A power diode's steel cap has to be resistance welded to its copper base, and copper carries the weld heat away. Design the part that goes between them.

Take the base's upper face as datum. It is a hexagon 17.3 mm across flats, and a spanner must still slide over those flats. A round pedestal, 13 mm across, rises 2 mm from its centre. Your part is brazed to the face with 0.05 mm of silver alloy.

The cap lands on top with a ridge on a 16 mm circle, 0.2 mm wide at its tip. The cap can sit 0.1 mm off centre. Both joints must stay gas tight from -65 to 180 °C and carry a 90 N pull along the axis. Yearly need: 200,000.

The weld needs a metal that heats where the current is concentrated, so this is low-carbon steel, DC01. A flat washer is enough, pierced and blanked from strip in one stroke and nickel plated after brazing.

The bore is 13.2 mm, which lets the pedestal centre it with 0.1 mm a side. The outside is 17 mm. Pushed fully to one side, its edge reaches 8.6 mm from the axis, still inside the spanner flat at 8.65 mm.

The ridge's tip ends 8.1 mm from the axis. With ring and cap shifted in opposite directions, 0.2 mm of steel still lies outside it. The ring is 0.4 mm thick, and its flat underside gives the braze 90 mm², so the 90 N pull is about 1 MPa there.

CAD program (build123d, mm):

```python
"""Weld ring. z = 0 is its underside, 0.05 mm above the base's upper face."""

from build123d import *

RING_D, RING_T = 17, 0.4
RING_BORE = 13.2
ON_FLOOR = (Align.CENTER, Align.CENTER, Align.MIN)
diameter = RING_D
bore = RING_BORE
thickness = RING_T

with BuildPart() as plate:
    Cylinder(diameter / 2, thickness, align=ON_FLOOR)
    Hole(bore / 2)

result = plate.part
```
